Drain hoses of 6, 8 or 10 mm bore have to be joined to the ports of a solvent waste cap, with one part for all of them.

The port is 1/8 NPT in PTFE: 10.24 mm at its mouth, 0.941 mm pitch, taper 1:16, tapped 8.5 mm deep, in the cap's conical shoulder. It leans 55 degrees from vertical under a wide funnel, so a straight hose tail would point awkwardly; the user wants to aim the hose. The hose ports are 20 mm apart, and a capillary port is 18 mm from the first. The funnel's wall is 30 mm from the port's axis at 30 mm out.

Pushing a hose on takes 35 N along the tail. The joint must stay vapour-tight after aiming. Water, ethanol, methanol and acetonitrile flow through without pressure at up to 60 °C. Each cap takes three, so 18,000 a year.

A single PP moulding, bent by 30 degrees, needs no joint or O-ring of its own.

The taper thread does the sealing. It is 6.7 mm long, of which 4.1 mm goes in by hand. The last 2.6 mm makes it 0.16 mm tight on the diameter, and then a flange of 11.6 mm lands on the shoulder. Eased by a full turn to aim the tail, it is still 0.1 mm tight. A 9.8 mm hexagon turns it.

Three barbs, with crests of 7.3, 9.4 and 12 mm from the tip inward, suit the three hoses.

The push acts 8.4 mm off the thread's root: 0.29 N m on a 63 mm³ section is 4.6 MPa, low for PP.

Leg and barb have straight bores that meet in the bend. Both widen toward their mouths, so that the mould's two pins can be drawn.

CAD program (OpenSCAD, mm):

```openscad
// Hose connector. Its taper thread wedges in the port until the flange lands on the cap's shoulder; it stays tight when eased by up to a turn to aim the barb.
// The origin is the knee, where the axes of leg and barb cross: 16.7 mm out from the port's mouth, with Z pointing out of the port.

$fn = 192;
eps = 0.01;

NPT = [10.24, 0.941];  // 1/8 NPT hose port, at its mouth
NPT_TAPER = 1 / 16;
NPT_HAND_TIGHT = 4.1;
NPT_LENGTH = 6.7;
CONNECTOR_AF = 9.8;
CONNECTOR_HEX_H = 9.5;
CONNECTOR_FLANGE = 11.6;
LEG_L = 16.7;
BEND = 30;
BEND_R = 18;
TUBE_D = 8;
BARBS = [[12, 9.6, 5.2, 14], [9.4, 6.4, 15, 24.5], [7.3, 5.3, 24.7, 32]];  // crest, nose, from, to; for hoses of 5 to 11.5
LEG_BORES = [5, 4];  // at the mouth and at the knee
BARB_BORES = [3.8, 3.2];

// A profile of [radius, height] revolved about Z.
module turned(profile) {
    rotate_extrude() polygon(profile);
}

// The radius of a male 1/8 NPT thread, so far from its tip.
function npt_r(length) = (NPT[0] + (length - NPT_HAND_TIGHT) * NPT_TAPER) / 2;

NPT_END = [[npt_r(0) - 0.8, 0], [npt_r(0.8), 0.8], [npt_r(NPT_LENGTH), NPT_LENGTH]];
BARB_END = [-BEND, 0, 0];
LEG_END = -LEG_L - NPT_LENGTH;

// The straight, tapered bores of leg and barb, which meet on the bend's mitre.
module connector_bores() {
    mitre = [-BEND / 2, 0, 0];
    tip = BARBS[2][3];
    size = 2 * tip;

    intersection() {
        turned([
            [0, LEG_END - eps], [LEG_BORES[0] / 2, LEG_END - eps],
            [LEG_BORES[0] / 2, LEG_END], [LEG_BORES[1] / 2, 1], [0, 1]
        ]);
        rotate(mitre) translate([-size / 2, -size / 2, -size]) cube(size);
    }
    intersection() {
        rotate(BARB_END) turned([
            [0, -1], [BARB_BORES[1] / 2, -1], [BARB_BORES[0] / 2, tip],
            [BARB_BORES[0] / 2, tip + eps], [0, tip + eps]
        ]);
        rotate(mitre) translate([-size / 2, -size / 2, -eps]) cube(size);
    }
}

tangent = BEND_R * tan(BEND / 2);
flange = CONNECTOR_FLANGE / 2;
foot = -LEG_L;
tube = TUBE_D / 2;
steps = [
    for (b = BARBS) each [
        if (b[0] > TUBE_D) [tube, b[2] - 0.15],
        [b[0] / 2, b[2]],
        [b[1] / 2, b[3]],
        if (b[1] > TUBE_D) [tube, b[3] + 0.1]
    ]
];

module connector() {
    difference() {
        union() {
            // leg, with its thread and flange
            turned(concat(
                [[0, LEG_END]],
                [for (p = NPT_END) [p[0], LEG_END + p[1]]],
                [
                    [flange, foot], [flange, foot + 1], [tube, foot + 1.2],
                    [tube, -tangent + eps], [0, -tangent + eps]
                ]
            ));
            // hexagon
            translate([0, 0, foot])
                rotate(30)
                    cylinder(r = CONNECTOR_AF / 2 / cos(30), h = CONNECTOR_HEX_H, $fn = 6);
            // bend
            translate([0, BEND_R, -tangent])
                rotate([90, 0, -90])
                    rotate_extrude(angle = BEND)
                        translate([BEND_R, 0]) circle(r = tube);
            // barb
            rotate(BARB_END)
                turned(concat(
                    [[0, tangent - eps], [tube, tangent - eps]],
                    steps,
                    [[0, BARBS[2][3]]]
                ));
        }
        connector_bores();
    }
}

connector();
```
